We need the rotating housing of a wheel hub, 400 a year. Stations run outward along the axle from the inner side of the inner bearing. Two 60 × 78 × 10 ball bearings sit at 0 to 10 and 25.8 to 35.8 on a fixed spindle; their outer rings turn with your part. Two loose spacers 15.8 mm long keep the bearings apart, one between the inner rings and one, 77.9 mm across, between the outer. A 70 × 78 × 5 lip seal goes inboard, at −10 to −5, and a fixed dome ends at −12.

Outboard, a cap with an 88 mm bore slides over your part until its flange meets yours at 27; its inner face then stands at 36. The cap and the wheel share a 106 mm bolt circle: five M5 screws enter from outside, two M3 screws from inside go into the cap, and a 4 mm dowel clocks it. With one M5 screw at the top, the M3 screws lie level with the axle, one on either side, and the dowel lies at the bottom. The wheel's mid-plane is at 23. Expect 581 N radially on landings, and 107 N sideways at 158 mm radius in turns. The hub must stay dry inside in rain.

Everything that matters here is concentric, so I turn it from 6061-T6 and anodise it black. The bore is 77.96 mm, 0.04 under the bearings, because rings that turn under a standing load would creep in a loose seat. A 5 mm wide rib, bored to 73, separates the seal from the inner bearing and gives that bearing its shoulder.

Outside, the body is 88 mm, which leaves a 5 mm wall. The flange is 118 mm across and 10 thick, so the M5 wheel screws get two diameters of thread. Beyond it an 87.95 mm spigot centres the cap. An O-ring groove of 85.6 mm in that spigot squeezes a 1.5 mm cord to 1.2 and still leaves 3.8 mm of wall over the bearing. The spigot ends 0.5 mm short of the cap's inner face, but the outer bearing ends only 0.2 mm short of it. The 27 mm from the rib's shoulder to the flange's face must therefore be held to ±0.05 mm, so that the flanges meet before the cap presses on the bearing; a general ±0.2 mm could use up the whole gap. The outer spacer's length and the cap's 9 mm from flange to inner face need the same ±0.05 mm; together the three then take at most 0.15 of the 0.2 mm.

The model, in build123d:

```python
"""Hub shell. Its z runs outward along the axle; the brief's station 0 is at z = 39."""

import math
from build123d import *

TRACK = 508
RIM_W = 38
SPOKES = 5
WHEEL_RING_T = 10
ARM_X = 174
ARM_W = 36
HUB_X = ARM_X + ARM_W / 2
HUB_D = 88
SPINDLE_END = 75
HUB_BEARING = (60, 78, 10)
HUB_BEARING_Z = 39
BORE_PRESS = 0.04
SHELL_DOWEL = (4, 10)
DOWEL_PRESS = 0.02
DOWEL_DEPTH = 6
SHELL_Z = 28
SEAL_SEAT_Z = 34
FLANGE_D = 118
FLANGE_T = 10
CAP_FLANGE_T = 5
WHEEL_PCD = 106
RING_GROOVE_Z, RING_GROOVE_W, RING_GROOVE_D = 69, 2.15, 85.6
TYRE_Z = TRACK / 2 - HUB_X
WHEEL_OUT = TYRE_Z + RIM_W / 2
WHEEL_IN = WHEEL_OUT - WHEEL_RING_T
CAP_Z = WHEEL_IN - CAP_FLANGE_T
CLEAR = {2.5: 2.9, 3: 3.4, 4: 4.5, 5: 5.5, 6: 6.6, 8: 9}
CUT = Mode.SUBTRACT


def outline(*points):
    """A face through the points. A third number rounds that corner; a negative one chamfers it."""
    corners = []
    for before, point, after in zip(points[-1:] + points[:-1], points, points[1:] + points[:1]):
        here, size = Vector(*point[:2]), point[2] if len(point) > 2 else 0
        back, on = ((Vector(*other[:2]) - here).normalized() for other in (before, after))
        half = math.radians(back.get_angle(on)) / 2
        run = size / math.tan(half) if size > 0 else -size
        middle = here + (back + on).normalized() * (size / math.sin(half) - size) if size > 0 else None
        corners.append((here + back * run, middle, here + on * run))
    edges = []
    for (start, middle, end), (following, _, _) in zip(corners, corners[1:] + corners[:1]):
        if (end - start).length > 1e-6:
            edges.append(Edge.make_line(start, end) if middle is None else Edge.make_three_point_arc(start, middle, end))
        if (following - end).length > 1e-6:
            edges.append(Edge.make_line(end, following))
    face = Face(Wire(edges))
    return face if face.normal_at().Z > 0 else -face


def half_section(*points):
    """The half section of a round piece, from (diameter, z) points."""
    return Plane.XZ * outline(*[(point[0] / 2, *point[1:]) for point in points])


def reamed(d, depth):
    """A blind reamed hole below z = 0, drilled a little deeper."""
    core, floor = round(d) - 0.2, -depth - 1
    with BuildPart() as hole:
        revolve(half_section((0, 0), (d, 0), (d, -depth), (core, -depth), (core, floor), (0, floor - 0.3 * core)), Axis.Z)
    return hole.part


def circle_of(pcd, count, start=0):
    return [(p.X, p.Y) for p in (Vector(pcd / 2, 0).rotate(Axis.Z, start + 360 * k / count) for k in range(count))]


def pair(pitch):
    return [(-pitch / 2, 0), (pitch / 2, 0)]


SHELL_DOWEL_AT = (0, -WHEEL_PCD / 2)

bore, spigot, end, groove_end = HUB_BEARING[1] - BORE_PRESS, HUB_D - 0.05, SPINDLE_END - 0.5, RING_GROOVE_Z + RING_GROOVE_W
with BuildPart() as shell:
    revolve(half_section((bore, SHELL_Z, -0.5), (HUB_D, SHELL_Z, -1), (HUB_D, CAP_Z - FLANGE_T, 1), (FLANGE_D, CAP_Z - FLANGE_T, -0.5), (FLANGE_D, CAP_Z, -0.5), (spigot, CAP_Z),
                         (spigot, RING_GROOVE_Z), (RING_GROOVE_D, RING_GROOVE_Z), (RING_GROOVE_D, groove_end), (spigot, groove_end), (spigot, end, -0.5),
                         (bore, end, -0.5), (bore, HUB_BEARING_Z), (bore - 5, HUB_BEARING_Z), (bore - 5, SEAL_SEAT_Z), (bore, SEAL_SEAT_Z)), Axis.Z)
    with Locations(*circle_of(WHEEL_PCD, SPOKES, 90)):
        Hole(2.5)
    with Locations(*pair(WHEEL_PCD)):
        Hole(CLEAR[3] / 2)
    with Locations((*SHELL_DOWEL_AT, CAP_Z)):
        add(reamed(SHELL_DOWEL[0] - DOWEL_PRESS, DOWEL_DEPTH), mode=CUT)

result = shell.part
```
